If a robot's swing runs past its end, a steel block slides along a 35 mm bar and must be brought to rest by a sacrificial piece threaded on that bar. Each robot has one at either end, so 600 are made a year. When the block has used up its free travel, 66 mm remain between its face and the rubber pad behind the piece, and a flat iron surface lies 33 mm below the bar's centre. The motor alone can press with 36 kN, and that must leave the piece undamaged. A full-speed impact must be absorbed with about 2.5 kJ over a stroke of some 45 mm, without a sharp peak in force. It stands in a dusty warehouse and is replaced after a hit.

A thin tube that folds up like a concertina gives a nearly even force over most of its length, and soft S235 folds without cracking. It is turned from bar: 55 mm outside, 50 mm bore, 66 mm long. Before it folds, the radius of 27.5 mm clears the iron below by 5.5 mm, and the bore leaves 7.5 mm round the bar for the part of each fold that goes inward.

The outward part needs more room than that. A fold in this wall is about √(0.91 × 52.5 × 2.5) = 11 mm deep, and some two thirds of that go outward, to a radius of 26.25 + 7.3 + 1.25 = 34.8 mm, or 38.5 mm if all of it does. Over flat iron the folds would run 2 to 5.5 mm into it and be held up on that side. I have therefore asked the designer of the robot's base, to which that iron belongs, for a milled pocket under each cup, 7 mm deep, 50 mm wide and as long as the cup. Its floor lies 40 mm below the bar's centre, 1.5 mm beyond the furthest fold, and at the iron's surface that fold is 2 × √(38.5² − 33²) = 40 mm wide. The iron is 28 mm thick there and keeps 21 mm. No cup may be fitted over a base without these pockets.

A groove 1 mm deep, 8 to 12 mm from the open end, fixes where the first fold starts and cuts the opening peak. The wall there is 1.5 mm, a section of 243 mm². At 36 kN it sees 148 MPa, below the 215 MPa that S235 bar of this thickness bears at least before it yields, so the motor can't spoil it.

I estimate 58 kN over 43 mm of folding, which makes 2.5 kJ. That needs a crush test. A 6 mm floor with a 35.2 mm hole centres the cup on the bar.

The part in OpenSCAD (millimetres):

```openscad
// Stop cup.

$fn = 96;

STOP_BAR_D = 35;
CUP_D = 55;
CUP_WALL = 2.5;
CUP_LONG = 66;
CUP_FLOOR = 6;
CUP_GROOVE = [8, 12];  // the first fold starts at the groove; the folds need a pocket 7 deep in the iron below
edge = 0.5;

module stop_cup() {
    outer = CUP_D / 2;
    groove = (CUP_D - 2) / 2;
    inner = outer - CUP_WALL;
    bore = (STOP_BAR_D + 0.2) / 2;
    shoulder = CUP_LONG - CUP_FLOOR;

    rotate_extrude()
        polygon([
            [inner + edge, 0],
            [outer - edge, 0],
            [outer, edge],
            [outer, CUP_GROOVE[0]],
            [groove, CUP_GROOVE[0]],
            [groove, CUP_GROOVE[1]],
            [outer, CUP_GROOVE[1]],
            [outer, CUP_LONG - edge],
            [outer - edge, CUP_LONG],
            [bore + edge, CUP_LONG],
            [bore, CUP_LONG - edge],
            [bore, shoulder + edge],
            [bore + edge, shoulder],
            [inner, shoulder],
            [inner, edge]
        ]);
}

stop_cup();
```
